A rowing machine rests at mid-length on a steel plate, 46 x 72 mm and 3 mm thick with 4 mm corner radii, whose underside is held 4 mm above the floor. Something has to fill that gap, grip a hard floor without marking it, and cover the plate's edges. Rower and pedals together press down with up to 1,360 N. A strut is welded on top of the plate and leaves only about 5 mm free round its foot. 20,000 are needed a year.

Grip without marks calls for rubber, and a shoe moulded round the plate's shape needs no screws under the load. It is natural rubber, compression moulded and glued on.

The sole under the plate is 4 mm thick, as the height asks. The load spreads over the whole plate: 1,360 N over 46 x 72 mm is 0.41 MPa.

The recess is 0.1 mm larger than the plate all round, so it goes on by hand and locates itself before the glue sets. The rim is about 3 mm thick and stands 4 mm above the plate's top, which hides the steel edge and keeps it off the floor covering. The outside is 52 x 78 mm, with 7 mm corners, and narrows by 1 degree toward the floor so that it leaves the mould.

CAD program (OpenSCAD, mm):

```openscad
// Middle foot.

$fn = 96;

DRAFT = 1;
SOLE = [52, 78, 11];
SOLE_FLOOR = 4;
SOLE_PLATE = [46, 72, 3];
PLATE_GAP = 0.1;
SOLE_RADIUS = 7;
POCKET_RADIUS = 4 + PLATE_GAP;

// The foot narrows from its open top down to the ground
module foot() {
    hull()
        for (x = [-1, 1], y = [-1, 1])
            translate([x * (SOLE[0] / 2 - SOLE_RADIUS), y * (SOLE[1] / 2 - SOLE_RADIUS), 0])
                cylinder(h = SOLE[2], r1 = SOLE_RADIUS - SOLE[2] * tan(DRAFT), r2 = SOLE_RADIUS);
}

// Pocket for the sole plate
module pocket() {
    translate([0, 0, SOLE_FLOOR])
        linear_extrude(SOLE[2])
            offset(r = POCKET_RADIUS)
                offset(delta = -POCKET_RADIUS)
                    square([SOLE_PLATE[0] + 2 * PLATE_GAP, SOLE_PLATE[1] + 2 * PLATE_GAP], center = true);
}

difference() {
    foot();
    pocket();
}
```
